- Two jobs on a therapy glove's air plug: close its air passage when the glove is put away, and keep its bayonet locked in use. It must not get lost.
- Datum: the pump unit's wall, z outward along the plug's axis, plug locked.
- Plug: tip at z = −2.7, with a passage of 2.8 mm that narrows to 2.5 mm over 12.2 mm. Two pins at z = 2.7 reach 11.2 mm across. A neck of 6.8 mm runs from z = 6.6 to 8.0, then a grip of 11.5 mm.
- The socket's end face lies at z = 6.0, from 8.8 to 12 mm across.
- The plug must be pushed in 0.4 mm before it can turn free, and has to be sprung outward otherwise.
- Handled by weak fingers.
- Yearly need: 20,000.

One soft piece can be spring, tether and stopper, so it is moulded in silicone, in a split mould with a pin through the ring.

The ring has a 6.5 mm bore, 0.3 mm smaller than the neck, and stretches over the pins to get there. It fills the 1.4 mm groove. A thin lip reaches 0.85 mm toward the socket across a gap of 0.6 mm, so it is pressed by 0.25 mm when locked. Pushing the plug in by 0.4 mm presses it to 0.65 mm, which still leaves 0.2 mm before the ring itself touches.

The nose is 2.9 mm across and 5 mm long. It is 0.1 mm oversize at the passage's mouth and about 0.2 mm at full depth. A 4.6 mm stem stops it at the tip. About 25 mm of flat tether, 2.6 × 1.2 mm, reaches from the ring round to the tip. A flange and a 9.7 mm long grip give weak fingers a hold.

The model, in CadQuery:

```python
"""Stopper. Its nose shuts the plug's bore when the glove is put away. Its ring sits in the plug's groove, and its lip
presses on the socket's mouth, so that the plug must be pushed in before its pins pass the nubs in the socket's slots.
The origin lies on the plug's axis at the ring's face toward the socket, 6.6 mm out from the wall; z points outward."""

import math
import cadquery as cq

SQUEEZE = 0.3                    # soft bores are this much smaller than what they grip
SOCKET_L = 6
PLUG_D = 11.5
PLUG_NECK = 6.8
PLUG_GRIP = 8
RING_T, RING_PRELOAD = 1.4, 0.25                                            # the stopper's ring is the bayonet's spring
PEG_X, PEG_Z, PEG_D, PEG_STEM, PEG_GRIP, PEG_FLANGE_D, PEG_FLANGE_T = 8.7, 19, 4.6, 6, 9.7, 8.7, 2
NOSE_D, NOSE_L = 2.9, 5                                                     # for the plug's bore
TETHER_W, TETHER_T, TETHER_BOW, TETHER_BEND = 2.6, 1.2, 15.5, 5


def turned(profile):
    """A solid of revolution about z from (radius, z) corners."""
    return cq.Workplane("XZ").polyline(profile).close().revolve(360, (0, 0), (0, 1))


def route(start, corner, end, radius):
    """A line, an arc and a line in the XZ plane, from start round the corner to end."""
    come = math.atan2(corner[1] - start[1], corner[0] - start[0])
    go = math.atan2(end[1] - corner[1], end[0] - corner[0])
    back = radius * math.tan(abs(go - come) / 2)
    return (
        cq.Workplane("XZ")
        .moveTo(*start)
        .lineTo(corner[0] - back * math.cos(come), corner[1] - back * math.sin(come))
        .tangentArcPoint((corner[0] + back * math.cos(go), corner[1] + back * math.sin(go)), relative=False)
        .lineTo(*end)
    )


LIP_R, LIP_Z = 5.3, SOCKET_L - RING_PRELOAD - PLUG_GRIP + RING_T

bore, peg, flange, top = (PLUG_NECK - SQUEEZE) / 2, PEG_D / 2, PEG_FLANGE_D / 2, PEG_FLANGE_T + PEG_GRIP

ring = turned([(bore, 0), (LIP_R - 0.8, 0), (LIP_R, LIP_Z), (LIP_R + 0.4, LIP_Z), (LIP_R, 0), (PLUG_D / 2, 0.1), (PLUG_D / 2, RING_T), (bore, RING_T)])

path = route((LIP_R - 0.5, RING_T / 2), (TETHER_BOW, RING_T / 2), (PEG_X + flange - 1.3, PEG_Z + PEG_FLANGE_T / 2), TETHER_BEND)
tether = (
    cq.Workplane("YZ", origin=(LIP_R - 0.5, 0, RING_T / 2))
    .ellipse(TETHER_W / 2, TETHER_T / 2)
    .sweep(path)
)

stopper = turned([(0, -PEG_STEM - NOSE_L), (NOSE_D / 2 - 0.4, -PEG_STEM - NOSE_L), (NOSE_D / 2, 1 - PEG_STEM - NOSE_L), (NOSE_D / 2, -PEG_STEM),
                  (peg, 0.5 - PEG_STEM), (peg, 0), (flange - 0.5, 0.1), (flange, 0.6), (flange, PEG_FLANGE_T - 0.6), (flange - 0.5, PEG_FLANGE_T - 0.1),
                  (peg, PEG_FLANGE_T), (peg, top - 0.6), (peg - 0.6, top - 0.1), (0, top)]).translate((PEG_X, 0, PEG_Z))

result = ring.union(tether).union(stopper)
```
